- Closes the front of a small robot's torso and holds its removable chest cover and battery strap.
- Datum: middle of the torso, at the underside of its floor; y sideways, z up.
- Frame lips behind it have M2.5 nuts at (±16, 54) and (±33.5, 7.2).
- Cover hooks: 1.6 mm wide at y = ±9, 4.5 mm high. They enter between z = 51.5 and 56, then rise 1.5 mm to catch.
- Cover pegs: 1.6 x 8 mm at (±38.2, 20); they locate the cover.
- Cover latch: 10 mm wide, 1.6 mm thick, underside at z = -3.4. Its 0.8 mm barb points down and catches 1.35 mm behind the cover's edge.
- Strap: 10 x 1 mm, round a 53 mm wide pack centred at y = -5, z = 30. The pack weighs 122 g and pulls forward in falls.
- Power lead: rubber grommet for a 6 mm hole at (28, 15.5).
- Room: y = ±48, z = -6 to 64.
- 1,000 a year, indoors.

Everything here is a hole in one plane, so a flat laser-cut blank does the job without a bend. I use 5052-H32, 1.2 mm thick: the latch catches 1.35 mm back, which leaves it 0.15 mm of play.

The plate is 92 mm wide at the shoulders and narrows to 78 mm at the floor. A tab 18 mm wide runs down to z = -5.4 for the latch. Its slot is 2.9 mm high: 1.6 mm for the arm, 0.8 mm for the barb to lift, and 0.5 mm spare. The 2 mm strip below is what the barb holds.

Each hook slot is 2 x 5.1 mm, so a 4.5 mm hook passes and then rises behind the upper edge. The hooks needn't locate the cover, because the peg holes do, with 0.15 mm a side. Two upright slots, 2.4 mm wide, stand just outside the pack at y = -32.5 and 22.5 for the strap. Screw holes are 2.9 mm.

The model, in CadQuery:

```python
"""Front plate, drawn flat: x here is the torso's y, y is its z, and z runs forward from the plate's back."""

import cadquery as cq

SHEET = 1.2
WALL = 1.6
CLEAR_2_5 = 2.9
YOKE = 21  # servo's middle to the yoke's inside
ROLL_HEIGHT = 32
ANKLE_OFFSET = 25
SHIN = 65
THIGH = 65
HIP_OFFSET = 43
HIP_WEB = 34  # hip roll axis to the face of the yaw block
ANKLE_Z = ROLL_HEIGHT + ANKLE_OFFSET
KNEE_Z = ANKLE_Z + SHIN
HIP_Z = KNEE_Z + THIGH
HIP_ROLL_Z = HIP_Z + HIP_OFFSET
BLOCK_Z = HIP_ROLL_Z + HIP_WEB + YOKE
WAIST_Z = BLOCK_Z + YOKE
TOP_Z = 366
PLATE_HALF, WAIST_HALF = 46, 39
LIP_NUT = 6
WAIST_NUT_Z = WAIST_Z + SHEET + LIP_NUT
TOP_SCREWS = [(y, TOP_Z - LIP_NUT) for y in (-16, 16)]
WAIST_SCREWS = [(y, WAIST_NUT_Z) for y in (-33.5, 33.5)]
CHEST_HALF, CHEST_LOW = 39, 302.6
HOOK_Y, HOOK_W, HOOK_Z, HOOK_SHANK, HOOK_TOE = 9, WALL, 362, 3, 1.5
PEG_Z = 326
PEG_W = 8
PEG_PLAY = 0.15
LATCH_W = 10
LATCH_BARB = 0.8
CELL_D = 10.6
BATTERY_Y = -5
STRAP_Z, STRAP_W, STRAP_T = 336, 10, 1  # round the pack and through the front plate
GROMMET_AT = (28, 321.5)
GROMMET_HOLE = 6


def lip(half, root, end):
    corners = [(-half, end), (half, end), (half, root), (-half, root)]
    shape = cq.Sketch().polygon(corners + corners[:1]).vertices("<Y").fillet(3).reset()
    return cq.Workplane("XY").placeSketch(shape).extrude(SHEET)


def lowered(places, z):
    return [(a, b - z) for a, b in places]


def torso_plate():
    """The plate with its screw holes, with heights from the underside of the torso's floor."""
    top = TOP_Z + SHEET - WAIST_Z
    flank = [(WAIST_HALF, 0), (PLATE_HALF, 16), (PLATE_HALF, top)]
    corners = flank + [(-y, z) for y, z in flank[::-1]]
    shape = (
        cq.Sketch()
        .polygon(corners + corners[:1])
        .vertices("not(<Y or >Y)")
        .fillet(6)
        .reset()
        .vertices("<Y")
        .fillet(3)
        .reset()
        .vertices(">Y")
        .fillet(4)
        .reset()
    )
    return (
        cq.Workplane("XY")
        .placeSketch(shape)
        .extrude(SHEET)
        .pushPoints(lowered(TOP_SCREWS + WAIST_SCREWS, WAIST_Z))
        .circle(CLEAR_2_5 / 2)
        .cutBlind(SHEET)
    )


hook_slot = HOOK_SHANK + HOOK_TOE + 0.6
latch_slot = WALL + LATCH_BARB + 0.5

plate = (
    torso_plate()
    .union(lip(LATCH_W / 2 + 4, 0, CHEST_LOW - WAIST_Z - 2))
    .pushPoints(lowered([GROMMET_AT], WAIST_Z))
    .circle(GROMMET_HOLE / 2)
    .cutBlind(SHEET)
    # for the chest cover's hooks, pegs and latch
    .pushPoints([(s * HOOK_Y, HOOK_Z - WAIST_Z - hook_slot / 2) for s in (-1, 1)])
    .rect(HOOK_W + 0.4, hook_slot)
    .cutBlind(SHEET)
    .pushPoints([(s * (CHEST_HALF - WALL / 2), PEG_Z - WAIST_Z) for s in (-1, 1)])
    .rect(WALL + 2 * PEG_PLAY, PEG_W + 2 * PEG_PLAY)
    .cutBlind(SHEET)
    .pushPoints([(0, CHEST_LOW - WAIST_Z + latch_slot / 2)])
    .rect(LATCH_W + 0.8, latch_slot)
    .cutBlind(SHEET)
    .pushPoints([(BATTERY_Y + s * (2.5 * CELL_D + STRAP_T), STRAP_Z - WAIST_Z) for s in (-1, 1)])
    .slot2D(STRAP_W + 2 * STRAP_T + 0.4, 2 * STRAP_T + 0.4, 90)
    .cutBlind(SHEET)
)

result = plate
```
